- The job: close the underside of a mini servo over its circuit board, and clamp the lead where it leaves.
- Datum: finished underside z=0, x from mid-length towards the lead end.
- Middle case above: seam at z=6.7, outline 29.2 × 13.9 with R0.7 corners, walls 0.8; its corners are recessed up to z=7.6 for locating features.
- Four 1.5 × 25 screws from below at x=±12.95, y=±5.3; heads Ø2.85 × 1.25, none standing out below; their blind holes end at z=27.
- Board, held from above: 26.6 × 11.4, underside at z=2.1, parts hanging 1.0 below it. No part may touch the floor in a knock.
- Lead sleeve in the +x end wall at y=0: rubber neck 5.4 × 3.2, to be squeezed to 5 × 2.8, top at the seam.
- Dust and splashes, −10 to 50 °C.
- 50,000 a year.

This is a shallow tray with a post in each corner, injection moulded in PA6-GF30 in a plain two-plate mould with 0.5° of draft.

The screw heads decide the corners. Their seats lie at z=1.3, so a 1.25 head stays inside the outline and the screw's tip stops 0.7 short of its hole's end. The notches are open to the outside, since a closed pocket would leave almost no wall beyond the head.

The floor is 0.8 thick, which leaves 0.3 under the tallest part. Ledges round the posts stand 0.2 below the board, so they catch it first.

On each post an angle rises 0.8 into the middle case and locates the cover, with 0.1 of play to the walls. The seam gets a step there without a full rim.

The lead's notch is 5 wide and 2.8 deep, open at the seam. The sleeve drops in, and closing the case squeezes it.

CAD program (CadQuery, mm):

```python
"""Bottom cover."""

import math
import cadquery as cq

CASE_L = 29.2
CASE_W = 13.9
CORNER_R = 0.7
EDGE_R, FOOT_R, SEAM_BREAK = 0.2, 0.5, 0.1
LOW_SEAM = 6.7
WALL, DRAFT = 0.8, 0.5
RIM_H = 0.8
RIM_PLAY = 0.1
INSIDE_R = 0.3
SCREW_X, SCREW_Y, SCREW_SEAT_Z = 12.95, 5.3, 1.3
NOTCH_R = 1.55
SCREW_HOLE_D = 1.7
POST_R = 1.65
CORNER_PATCH = 8  # a square that takes in a screw post and the corner behind it
SCREWS = [(sx * SCREW_X, sy * SCREW_Y) for sx in (-1, 1) for sy in (-1, 1)]
BOARD_Z = 2.1
LEDGE_Z, LEDGE_R = BOARD_Z - 0.2, 2.45  # in a knock the ledges catch the board before any part meets the floor
SLEEVE_Z = 5.3
SLEEVE_NECK_W = 5
SLEEVE_R = 0.5
SLEEVE_NECK_H = 2 * (LOW_SEAM - SLEEVE_Z)


def lean(height):
    """How far a drafted wall leans in over that height."""
    return height * math.tan(math.radians(DRAFT))


def level(z):
    return cq.Workplane("XY", origin=(0, 0, z))


def corners(r, z=0):
    """Four patches that lie round the screws at radius r and run out past the case's corners."""
    return (
        level(z)
        .rarray(2 * (SCREW_X - r) + CORNER_PATCH, 2 * (SCREW_Y - r) + CORNER_PATCH, 2, 2)
        .rect(CORNER_PATCH - 2 * r, CORNER_PATCH - 2 * r)
        .offset2D(r)
    )


def outline(inset, z):
    """The case's plan at height z, set in by inset."""
    r = max(CORNER_R - inset, INSIDE_R)
    return level(z).rect(CASE_L - 2 * (inset + r), CASE_W - 2 * (inset + r)).offset2D(r)


cover = (
    outline(0, LOW_SEAM)
    .extrude(-LOW_SEAM, taper=DRAFT)
    .faces("<Z")
    .edges()
    .fillet(FOOT_R)
    .faces(">Z")
    .edges()
    .chamfer(SEAM_BREAK)
)
cover = cover.cut(corners(NOTCH_R + lean(SCREW_SEAT_Z)).extrude(SCREW_SEAT_Z, taper=DRAFT))

# Tray with a ledge for the board at each screw post
posts = corners(POST_R + lean(LOW_SEAM)).extrude(LOW_SEAM + RIM_H, taper=DRAFT)
ledges = corners(LEDGE_R + lean(LEDGE_Z)).extrude(LEDGE_Z, taper=DRAFT)
tray = outline(WALL, LOW_SEAM).extrude(WALL - LOW_SEAM, taper=DRAFT).cut(posts).cut(ledges)
cover = (
    cover.cut(tray)
    .faces(cq.selectors.NearestToPointSelector((0, 0, WALL)))
    .edges()
    .fillet(EDGE_R)
)

# An angle on each post locates the middle case
angles = (
    corners(POST_R, LOW_SEAM)
    .extrude(RIM_H)
    .cut(corners(SCREW_HOLE_D / 2, LOW_SEAM).extrude(RIM_H))
    .intersect(outline(WALL + RIM_PLAY, LOW_SEAM).extrude(RIM_H))
)
screw_holes = level(0).pushPoints(SCREWS).circle(SCREW_HOLE_D / 2).extrude(LOW_SEAM)
cover = cover.union(angles).cut(screw_holes, clean=False)

# Notch for the lead's sleeve
sleeve_notch = (
    cq.Workplane("YZ", origin=(CASE_L / 2, 0, 0))
    .center(0, LOW_SEAM)
    .rect(SLEEVE_NECK_W - 2 * SLEEVE_R, 2 * SLEEVE_NECK_H - 2 * SLEEVE_R)
    .offset2D(SLEEVE_R)
    .extrude(-2 * WALL)
)

result = cover.cut(sleeve_notch, clean=False)
```
